Design the rope wheel for the lift of a site machine. One turns the rope at the foot, and one at the top, where the rope wraps half round.

- Rope: 4 mm steel wire. Its two falls at the top are 124 mm apart, centre to centre.
- Rope pull: 2,000 N, up to 2,300 N before the drive slips. Speed 150 mm/s.
- It turns on two sealed ball bearings, 15 × 35 × 11 mm, on a fixed 15 mm pin.
- Cheeks stand 27 mm apart, with a 1 mm shim beside each bearing.
- Fixed guards stand 70 mm from the pin's centre.
- The rope goes slack at times and must not climb out.
- Gritty splash water; it can't be greased on site.
- Two per machine, 300 a year.

The falls fix the rope's centre at 62 mm radius, so the groove's bottom is 120 mm across, thirty rope diameters. A groove radius of 2.25 mm supports the 4 mm rope without pinching it. The rim rises to 136 mm, 8 mm above the groove's bottom and 2 mm short of the guard, so a slack rope has little room to escape.

At the top the pin carries 2 × 2,300 = 4,600 N, shared by two bearings. They press into a hub 24 mm wide and 46 mm across, against a 2 mm land between them. With both shims that leaves 1 mm of play between the cheeks.

I turn it from a sawn slice of C45, which resists the wire better than mild steel, and zinc it. The web stays 12 mm thick like the rim, so there is no recess to cut. Six 25 mm holes take out about 0.28 kg.

The model, in CadQuery:

```python
"""Sheave."""

from math import cos, radians, sin, tan
import cadquery as cq

LEAD_IN = 0.5
BEARINGS = {3200: (10, 17.7, 30, 14), 6202: (15, 21.4, 35, 11), 6204: (20, 28.6, 47, 14)}  # bore, inner ring, outside, width
DRUM_D = 120
SHEAVE_D, SHEAVE_RIM, SHEAVE_W, SHEAVE_HUB, SHEAVE_BORE, SHEAVE_HOLE = 136, 12, 24, 46, 32, 25
SHEAVE_SEAT = BEARINGS[6202][2] - 0.02  # press fit, N7
GROOVE_R, GROOVE_FLANK = 2.25, 20


def turned(*corners):
    """A half section of (diameter, length) corners, revolved."""
    section = cq.Workplane("XZ").polyline([(d / 2, along) for d, along in corners]).close()
    return section.revolve(360, (0, 0, 0), (0, 1, 0))


seat, width = SHEAVE_SEAT, BEARINGS[6202][3]
hub, rim = SHEAVE_W / 2, SHEAVE_RIM / 2
half = [(SHEAVE_BORE, hub - width), (seat, hub - width), (seat, hub - LEAD_IN), (seat + 2 * LEAD_IN, hub), (SHEAVE_HUB, hub), (SHEAVE_HUB, rim), (SHEAVE_D - 1, rim), (SHEAVE_D, rim - LEAD_IN)]
centre = DRUM_D / 2 + GROOVE_R
drop, wide = GROOVE_R * sin(radians(GROOVE_FLANK)), GROOVE_R * cos(radians(GROOVE_FLANK))
mouth = wide + (SHEAVE_D / 2 + 1 - centre + drop) * tan(radians(GROOVE_FLANK))

groove = (
    cq.Workplane("XZ")
    .moveTo(centre - drop, -wide)
    .lineTo(SHEAVE_D / 2 + 1, -mouth)
    .lineTo(SHEAVE_D / 2 + 1, mouth)
    .lineTo(centre - drop, wide)
    .threePointArc((centre - GROOVE_R, 0), (centre - drop, -wide))
    .close()
    .revolve(360, (0, 0, 0), (0, 1, 0))
)
holes = cq.Workplane("XY").polarArray(42, 0, 360, 6).circle(SHEAVE_HOLE / 2).extrude(rim, both=True)

result = turned(*half, *[(d, -z) for d, z in reversed(half)]).cut(groove).cut(holes)
```
